- A hand-moved latch that holds an attachment on a robot mower. Down is locked; 20 mm up is free.
- Datum: the lower of two locating pins, with the latch locked. The other pin is 130 above it.
- Pins: 16 mm in diameter, with a groove 10 mm in diameter and 4.3 wide, which begins 0.4 inside the front face of the attachment's back plate.
- The latch slides flat on that plate, guided by two fixed 6 mm posts, 45 and 85 above the datum. They also end its travel.
- Its upper end comes out through a slot of 58 x 11 mm in a plastic cover, about 220 above the datum. The cover falls outward there by 22 degrees. Behind the latch, on the plate's side, the slot opens into a notch 26 mm wide, which leaves 24 mm for a finger; the plate ends well below it. A gloved finger must be able to pull it.
- Load: 450 N pulls the upper pin out of the plate.
- Grass, water, grit. 8,000 a year.

Everything here lies in one plane, so a flat plate of 3 mm S235 is enough: cut by laser, tumbled to take off the burr, and powder coated. It fits the 4.3 mm groove with room for paint and grit. The price is a little under 1 mm of play.

Each pin gets a keyhole. The round part is 17.2 mm and lets the 16 mm pin through when the latch is up. The slot above it is 10.6 mm wide and slides into the groove. It overlaps the pin's shoulder by 2.7 mm on each side, about 79 mm² in all, so 450 N presses with 6 MPa.

Two slots, 6.4 mm wide, run on the guide posts and stop the latch after 20 mm. The plate is 36 mm wide and clears the cover's slot. Its top edge and the 26 x 16 mm finger hole are tilted by about 22 degrees, so they follow the cover.

CAD program (CadQuery, mm):

```python
"""Locking tab, drawn locked: y points up, and the datum, the lower pin's centre, lies at x = 0, y = 140."""

import cadquery as cq

SHEET = 3
LOCK_PINS_Z = (140, 270)
LOCK_TRAVEL = 20
LOCK_GUIDES_Z = (185, 225)
LOCK_PIN_D = 16
LOCK_GROOVE_D = 10
LOCK_PULL = (357, 26, 16)

# x = 0 is its centre line; the cover falls toward +x
pull_z, *pull = LOCK_PULL
tab = (
    cq.Workplane("XY", origin=(0, 0, -SHEET / 2))
    .polyline([(-18, 102), (18, 102), (18, pull_z + 7), (-18, pull_z + 22)])
    .close()
    .extrude(SHEET)
    .edges("|Z").edges("<Y").fillet(5)
    .edges("|Z").edges(">>Y[-1] or >>Y[-2]").fillet(6)
    .faces(">Z").workplane(origin=(0, 0, 0))
    .pushPoints([(0, z - LOCK_TRAVEL) for z in LOCK_PINS_Z])
    .circle(LOCK_PIN_D / 2 + 0.6)
    .cutBlind(-SHEET)
    .pushPoints([(0, z - LOCK_TRAVEL / 2) for z in LOCK_PINS_Z])
    .slot2D(LOCK_TRAVEL + LOCK_GROOVE_D + 0.6, LOCK_GROOVE_D + 0.6, 90)
    .cutBlind(-SHEET)
    .pushPoints([(0, z - LOCK_TRAVEL / 2) for z in LOCK_GUIDES_Z])
    .slot2D(LOCK_TRAVEL - 0.4 + 6.4, 6.4, 90)
    .cutBlind(-SHEET)
    .pushPoints([(0, pull_z)])
    .slot2D(*pull, -22)
    .cutBlind(-SHEET)
)

result = tab
```
